- Cools a TO-220 transistor that loses 1.2 W, in air rising slowly past a vertical circuit board. Its tab may run 40 K above that air.
- Datum: the mounting face, its mid-length and the board's surface. The length runs upward, with the air.
- The transistor, 10 mm wide, lies on the face with its M3 screw 16.05 mm off the board, at mid-length.
- Two 2 mm knurled pins, pressed 5 mm deep into the side toward the board, hold it there: 10 mm either side of mid-length, 2.25 mm behind the face.
- Room: 12.4 mm behind the face and 27.8 mm off the board, where two ribs of the case stand. A live part begins 19.5 mm above mid-length; keep 6 mm from it.
- 200,000 a year.

Rising air wants fins that run upward and are the same all along, which is an extrusion sawn to length. 6063 extrudes well, and black anodising helps it radiate.

The live part above limits the length to 27 mm; I take 25. The section is 26 mm high, with a 4.5 mm base and five fins 7 mm long, 11.5 mm in all. Its outline is about 127 mm, so the surface is 32 cm². At some 12 W/m²K that makes 26 K/W, a rise of about 31 K, to be tested.

The fins are 1.6 mm thick with 4.5 mm gaps, open enough for slow air and for the die. The M3 hole comes out in the middle of a gap, so the drill and tap miss the fins.

The base puts the pins on its centre line, with almost 1.3 mm of metal on each side. Their holes are 0.05 mm under size for the press fit.

CAD program (build123d, mm):

```python
"""Heat sink. X runs back from the mounting face, Y up along the length from its middle, Z off the board."""

from build123d import *

SINK_LS = (25, 44)
SINK_H, SINK_BASE, FINS, FIN_T, FIN_L = 26, 4.5, 5, 1.6, 7
SINK_PIN_D = 2
SINK_PIN_DEEP = 5
SINK_PIN_SPAN = 20
SINK_PIN_GRIP = 0.05
TAB_Z = 16.05
TAB_SCREW = 3
UP = (Align.CENTER, Align.CENTER, Align.MIN)
CUT = Mode.SUBTRACT


def between(x0, x1, y0, y1):
    """A rectangle by its edges."""
    return Pos((x0 + x1) / 2, (y0 + y1) / 2) * Face.make_rect(abs(x1 - x0), abs(y1 - y0))


TAB_PLANE = Plane((0, 0, TAB_Z), x_dir=(0, -1, 0), z_dir=(-1, 0, 0))
SINK_PIN_AT = [Vector(SINK_BASE / 2, s * SINK_PIN_SPAN / 2) for s in (-1, 1)]


def sink_section():
    with BuildSketch() as section:
        add(between(0, SINK_BASE, 0, SINK_H))
        with Locations((SINK_BASE + FIN_L / 2, SINK_H / 2)), GridLocations(0, (SINK_H - FIN_T) / (FINS - 1), 1, FINS):
            Rectangle(FIN_L, FIN_T)
        fillet(section.vertices(), 0.5)
    return section.sketch


length = SINK_LS[0]

with BuildPart() as sink:
    with BuildSketch(Plane.XZ):
        add(sink_section())
    extrude(amount=length / 2, both=True)
    with Locations(TAB_PLANE):
        Hole(TAB_SCREW / 2)
    with Locations(SINK_PIN_AT):
        Cylinder((SINK_PIN_D - SINK_PIN_GRIP) / 2, SINK_PIN_DEEP, align=UP, mode=CUT)

result = sink.part
```
